A folding prop holds a closed breaker with 5,000 N. It hangs on this latch, which a small release shaft holds and lets go. Places are (rearward, up) from the latch's axle, in mm.

- Axle: needle bearing, 26 outside, 16 long.
- Prop: a fork with a 4 mm slot and a 6 mm pin at (-15, -49.8). It pushes up and rearward, 2.3 behind the axle. A 5 mm spring, 13 behind the pin, unfolds it until its cheeks stop on the latch's shoulders, 8 above the pin along the push.
- Release shaft: 16 across, at (-17, 113). The rear edge of its plate, at (-9.9, 116.7), holds the latch; a 12 degree turn lowers that edge.
- Released, the latch swings forward 4 degrees and must stop.
- Unloaded, it rests against the front of an 8 mm rod at (-13, 87.5). Its return spring needs a 5 mm stud at (-13.8, 55.1).
- 10,000 operations; 1,200 a year.

The latch turns 5,000 N into a force that a small shaft can let go. The push passes 2.3 mm beside the axle and the catch acts on a lever of 108 mm: 5,000 x 2.3 / 108 leaves roughly 100 N.

It is laser-cut, 8 mm thick, from 16MnCr5 and case-hardened, as edges and bore bear hard. Round the bearing 6 mm of steel remain. After hardening, the bore and the faces that meet plate and rod are ground to size, as a laser can't hold the bearing's press fit of 0.02 mm.

The latch wants to swing forward, so it must be held from behind. Its arm passes in front of rod and shaft, and a hook reaches over the shaft to the plate's rear edge. It laps that edge by 1 mm; the 12 degrees lower it by 1.6 mm. The hook's face is square to the shaft's radius there, so the shaft slides off without pushing the loaded latch back. A finger on the hook ends the swing.

Below, a milled tongue of 3.8 mm fits the prop's fork. If the pin takes all the load, it sees 5,000 / (6 x 3.8) = 219 MPa.

The model, in OpenSCAD:

```openscad
// Trip latch. Its tongue carries the holding pawl, which is the prop. The trip shaft is the release shaft, and the paddle its plate.
// The part's origin is on the latch's axle, with x rearward and y up. MAIN, ROLLER, AXLE, LATCH_STOP, JOINT, TRIP_SHAFT, SPRING_ROD and TRIP_STUD
// are measured from the breaker's front and underside.

$fn = 96;
eps = 0.01;

RUN = 0.05;
FLOAT = 0.2;
HARD_PRESS = 0.02;  // interference in a thin, hardened eye
STOP_D = 8;
MAIN = [141, 117];
ROLLER_ARM = 55;
ROLLER_ANGLE = 208;
ROLLER_R = 13;
ROLLER = MAIN + polar(ROLLER_ARM, ROLLER_ANGLE);
AXLE = [125, 191];
LATCH_T = 8;
LATCH_BEARING_D = 26;
LATCH_HUB_R = 19;
LATCH_BORE = LATCH_BEARING_D - HARD_PRESS;
TRIP_FACE = 70.7;
// unloaded, the latch falls back by REST_TURN onto this rod, 0.45 off its catch; the prop then still pushes 2 past the axle
LATCH_STOP = [112, 278.5];
REST_TURN = 0.15;
TRIP_SWING = 4;
HOLD_L = 40;
// where the pawl's fork hangs on the trip latch's tongue
JOINT = ROLLER + polar(ROLLER_R + HOLD_L, TRIP_FACE);
JOINT_TURN = TRIP_FACE - 90;
JOINT_R = 6.5;
JOINT_SHOULDER = 8;
JOINT_BORE = 6.1;
JOINT_SLOT = 4;
// the seat of the pawl's spring, from the joint
HEEL = [13, -2];
SEAT_D = 5.5;
SEAT_DEEP = 1.5;
TRIP_SHAFT = [108, 304];
RELEASE_D = 16;
RELEASE_TURN = 12;
PADDLE_T = 3;
PADDLE_SEAT = 2;
CATCH_PLAY = 0.15;
RETURN_SPAN = 45;
SPRING_ROD = [156, 250];
TRIP_STUD = SPRING_ROD + polar(RETURN_SPAN, 185);
STUD_HOLE_D = 5;
CORNER_R = 2;
TONGUE_CUT = (LATCH_T - JOINT_SLOT + FLOAT) / 2;

function polar(radius, angle) = radius * [cos(angle), sin(angle)];
function heading(way) = atan2(way.y, way.x);
function turned(v, angle) =
    [v.x * cos(angle) - v.y * sin(angle), v.x * sin(angle) + v.y * cos(angle)];
function unit(v) = v / norm(v);
function rounded(points, r) = [for (p = points) [p.x, p.y, r]];

// The arc that rounds corner p between its neighbours a and b.
function arc(a, p, b, r, steps = 16) =
    let (
        u = unit(a - p),
        v = unit(b - p),
        half = acos(u * v) / 2,
        centre = p + unit(u + v) * r / sin(half),
        start = heading(p + u * r / tan(half) - centre),
        end = heading(p + v * r / tan(half) - centre),
        sweep = (end - start + 540) % 360 - 180
    )
    [for (i = [0 : steps]) centre + polar(r, start + sweep * i / steps)];

// A polygon; a third number rounds that corner.
module outline(points) {
    n = len(points);
    spots = [for (p = points) [p.x, p.y]];
    polygon([
        for (i = [0 : n - 1])
            each len(points[i]) == 3
                ? arc(spots[(i + n - 1) % n], spots[i], spots[(i + 1) % n], points[i][2])
                : [spots[i]]
    ]);
}

// From the axle: a place on the hook's face that lies on the paddle's rear edge; up is 0 at the face's edge and 7 at its root.
// The face is square to the radius through the catch's corner, so that the shaft lets go without pushing the loaded latch back.
function catch_point(up) =
    let (
        r = RELEASE_D / 2,
        lap = PADDLE_T - PADDLE_SEAT,
        turn = heading(TRIP_SHAFT - AXLE) - 90 + RELEASE_TURN
    )
    TRIP_SHAFT - AXLE + turned([r + CATCH_PLAY + (lap - up) * lap / r, up], turn);

// From the axle: the ends of the ground face that looks that way, and meets the latch stop when the latch has turned so far.
function rest_face(way, turn) =
    let (touch = LATCH_STOP - AXLE - polar(STOP_D / 2, way))
    [for (along = [-4, 4]) turned(touch + polar(along, way + 90), -turn)];

TRIP_REST = rest_face(24, -REST_TURN);

// A place on the trip latch, measured from the holding pawl's pin.
function at_joint(behind, above) = JOINT - AXLE + turned([behind, above], JOINT_TURN);

// A place on the trip latch, measured from the trip shaft.
function at_shaft(behind, above) =
    let (shaft = TRIP_SHAFT - AXLE)
    shaft + polar(behind, heading(shaft) - 90) + polar(above, heading(shaft));

// Its hook reaches over the trip shaft and rests on the paddle's rear edge; thrown out, it stops there with its finger.
module trip_latch_outline() {
    r = RELEASE_D / 2;
    heel = HEEL.x + 4;
    tip = catch_point(0);

    foot = [
        [-13, 3],
        at_joint(-JOINT_R, 20),
        at_joint(-JOINT_R, 0),
        at_joint(JOINT_R, 0),
        at_joint(JOINT_R, JOINT_SHOULDER),
        at_joint(heel, JOINT_SHOULDER),
        at_joint(heel, 13),
        [9, -9]
    ];
    throat = concat(
        [[10, 6]],
        TRIP_REST,
        rounded([at_shaft(-r - 1, -12), at_shaft(-r - 1, 8.5)], CORNER_R)
    );
    hook = concat(
        rounded([catch_point(7)], CORNER_R),
        [tip, turned(tip, -TRIP_SWING), turned(at_shaft(r + RUN, -4), -TRIP_SWING)],
        rounded([turned(at_shaft(r + 5, -4), -TRIP_SWING)], CORNER_R)
    );
    back = rounded([
        at_shaft(r + 13, 6),
        at_shaft(r + 3, 17),
        at_shaft(-r - 5, 17),
        at_shaft(-r - 10, 12),
        at_shaft(-r - 10, -16),
        at_shaft(-11, -46)
    ], CORNER_R);

    difference() {
        union() {
            outline(concat(foot, throat, hook, back));
            translate(JOINT - AXLE) circle(JOINT_R);
            circle(LATCH_HUB_R);
        }
        circle(d = LATCH_BORE);
        translate(TRIP_STUD - AXLE) circle(d = STUD_HOLE_D);
    }
}

module latch() {
    difference() {
        linear_extrude(LATCH_T) trip_latch_outline();

        translate(JOINT - AXLE) rotate(JOINT_TURN) {
            translate([0, 0, -eps]) cylinder(d = JOINT_BORE, h = LATCH_T + 2 * eps);

            // both sides of the tongue
            for (z = [-eps, LATCH_T - TONGUE_CUT])
                translate([-JOINT_SHOULDER, -JOINT_SHOULDER, z])
                    cube([2 * JOINT_SHOULDER, 2 * JOINT_SHOULDER, TONGUE_CUT + eps]);

            // the spring's seat in the heel
            translate([HEEL.x, JOINT_SHOULDER - eps, LATCH_T / 2])
                rotate([-90, 0, 0])
                    cylinder(d = SEAT_D, h = SEAT_DEEP + eps);
        }
    }
}

latch();
```
